A gripper's hard-anodised aluminium slider needs something to run on and be steered by, greased, over a 7 mm stroke. Taking the base's front face and the centre of a seat in it as datum, the seat is 8 × 5 mm with 2.2 mm corner radii and 1.4 mm deep; the slider's back has a groove 9.43 mm wide, centred on the seat, whose floor must be carried 1.5 mm in front of the base. Along the travel a moving rack comes within 7 mm of the centre on one side and a fixed stop stands 8.5 mm away on the other. A knock on the jaw can bring 170 N sideways and 410 N of thrust, and 4,000 of these are used a year.

Phosphor bronze runs well on hard anodised aluminium, and being the softer partner it wears before the jaw does. The key is milled from flat bar on both faces.

The head is 9.4 mm wide, which leaves 0.03 mm of side play in the groove, and 1.5 mm high. It lies on the base's face, so thrust goes straight into the base and only the head's height sets the slider's level. A length of 12.5 mm uses the room along the travel and stays 0.75 mm clear of the rack.

The foot is 8.02 × 5.02 mm, pressed 0.02 mm tight into the seat, so no screw head has to be sunk into the sliding face. It is 1.3 mm high and ends 0.1 mm above the seat's bottom, which lets the head seat fully. The running edges are broken by 0.2 mm.

The part in CadQuery (millimetres):

```python
"""Guide key. Z runs from the sliding face to the foot."""

import cadquery as cq

FINE_EDGE = 0.1
WAY_BACK = 16.3
KEY_LENGTH = 12.5
KEY_WIDTH = 9.4
KEY_RADIUS = 0.8
KEY_EDGE = 0.2
KEY_SEAT = (8, 5, 2.2)
KEY_GRIP, KEY_FOOT_HEIGHT = 0.02, 1.3  # as H7/s6
KEY_FOOT = (KEY_SEAT[0] + KEY_GRIP, KEY_SEAT[1] + KEY_GRIP, KEY_SEAT[2] + KEY_GRIP / 2)
BASE_FRONT = 17.8
KEY_HEIGHT = BASE_FRONT - WAY_BACK

foot = (
    cq.Workplane("XY")
    .workplane(offset=KEY_HEIGHT)
    .rect(KEY_FOOT[0], KEY_FOOT[1])
    .extrude(KEY_FOOT_HEIGHT)
    .edges("|Z")
    .fillet(KEY_FOOT[2])
    .faces(">Z")
    .chamfer(FINE_EDGE)
)

result = (
    cq.Workplane("XY")
    .rect(KEY_LENGTH, KEY_WIDTH)
    .extrude(KEY_HEIGHT)
    .edges("|Z")
    .fillet(KEY_RADIUS)
    .faces("<Z")
    .chamfer(KEY_EDGE)
    .union(foot)
)
```
